- Carries the folding antenna mast of a crop spraying drone on one of its arms.
- The arm is a round painted tube, 37 mm in diameter. It must not be drilled.
- The mast's foot is a 10 mm square bar, centred over the tube. It turns on an M4 screw that lies across the tube, 27.5 mm above the tube's axis.
- The foot's lower end is bevelled by 25 degrees, so that the mast can fold outward along the arm. Its low edge, on the side of the drone's body, is 6.5 mm below that screw and must stand on something solid when the mast is upright.
- Disc springs under the screw's head press the foot sideways with 240 N against a 0.8 mm nylon washer. A lock nut sits at the screw's far end.
- Antenna, mast and foot weigh about 50 g, centred some 70 mm above the screw, and shake with the rotors.
- Outdoors, in pesticide mist.
- 300 a year.

The tube can't be drilled, so I grip it with a slit collar: 37.06 mm bore, 2.5 mm wall, 12 mm wide. Its two ears point away from the mast. An M4 screw passes one ear and threads into the other, closing a 2 mm slit.

On the mast's side a lug is cut back to a single cheek, 3.2 mm thick. The springs draw the foot toward one side only. A fork with two cheeks would have to bend before it gripped. The cheek's face is 5.8 mm off centre: half the foot plus the washer.

The same cut leaves a flat step 21 mm from the tube's axis, exactly where the foot's low edge ends, so metal stops the upright mast from tipping inward. Outward, the way it folds, only friction holds it: 240 N x 0.2 x 3.3 mm, the nylon washer's mean radius, is about 160 N mm. The mast's 0.5 N at 70 mm makes 35 N mm, so it stays up to about 4.5 g of shaking.

The outline lies in one plane, so it is milled from 6061-T6 bar, then drilled across. The step is cut in that second setup, with the end mill pointing across the tube like the drill. Cut with the outline, its inner corner would keep the cutter's radius, and the foot, only 0.8 mm from the cheek, would ride up on it.

CAD program (CadQuery, mm):

```python
"""Mast clamp. Its lug is stepped back to one cheek, toward which the pivot screw draws the mast's foot. The tube's axis is Z, and up is -X."""

import math
import cadquery as cq

SLIP = 0.06
M4_CLEAR = 4.5
ROOT_D = 37
SLIT = 2
P_WALL, P_WIDTH, P_EARS, P_LUG, P_BOLT, P_REACH = 2.5, 12, 16, 18, 9, 14  # pinch clamps; bolt and reach from the tube's surface
TAB_W = 10
MAST_WASHER_T = 0.8


def pinch_body(d, lugs):
    body = cq.Workplane("XY").circle(d / 2 + P_WALL).extrude(P_WIDTH / 2, both=True)
    for side, width in lugs:
        lug = cq.Workplane("XY").box(d / 2 + P_REACH, width, P_WIDTH).edges("|Z").fillet(1)
        body = body.union(lug.translate((side * (d / 2 + P_REACH) / 2, 0, 0)))
    return (
        body.edges("|Z")
        .filter(lambda e: abs(math.hypot(e.Center().x, e.Center().y) - d / 2 - P_WALL) < 0.01 and abs(e.Center().y) > 1)
        .fillet(3.3)
    )


PINCH_EARS, MAST_LUG = (1, P_EARS), (-1, P_LUG)  # lugs: side, width


def pinch_clamp(d, lugs):
    """A slit collar; its screw passes one ear and is tapped into the other."""
    screw = cq.Workplane("XZ").center(d / 2 + P_BOLT, 0)
    return (
        pinch_body(d, lugs)
        .cut(cq.Workplane("XY").circle((d + SLIP) / 2).extrude(P_WIDTH / 2, both=True))
        .cut(cq.Workplane("XY").box(2 * d, SLIT, P_WIDTH, centered=(False, True, True)))
        .cut(screw.circle(M4_CLEAR / 2).extrude(-P_EARS))
        .cut(screw.circle(4 / 2).extrude(P_EARS))
    )


step = (
    cq.Workplane("XY")
    .box(P_REACH, P_LUG, P_WIDTH, centered=(False, False, True))
    .translate((-ROOT_D / 2 - P_WALL - P_REACH, -TAB_W / 2 - MAST_WASHER_T, 0))
)
pivot = cq.Workplane("XZ").center(-ROOT_D / 2 - P_BOLT, 0).circle(4 / 2).extrude(P_LUG)

result = pinch_clamp(ROOT_D, [PINCH_EARS, MAST_LUG]).cut(step).cut(pivot)
```
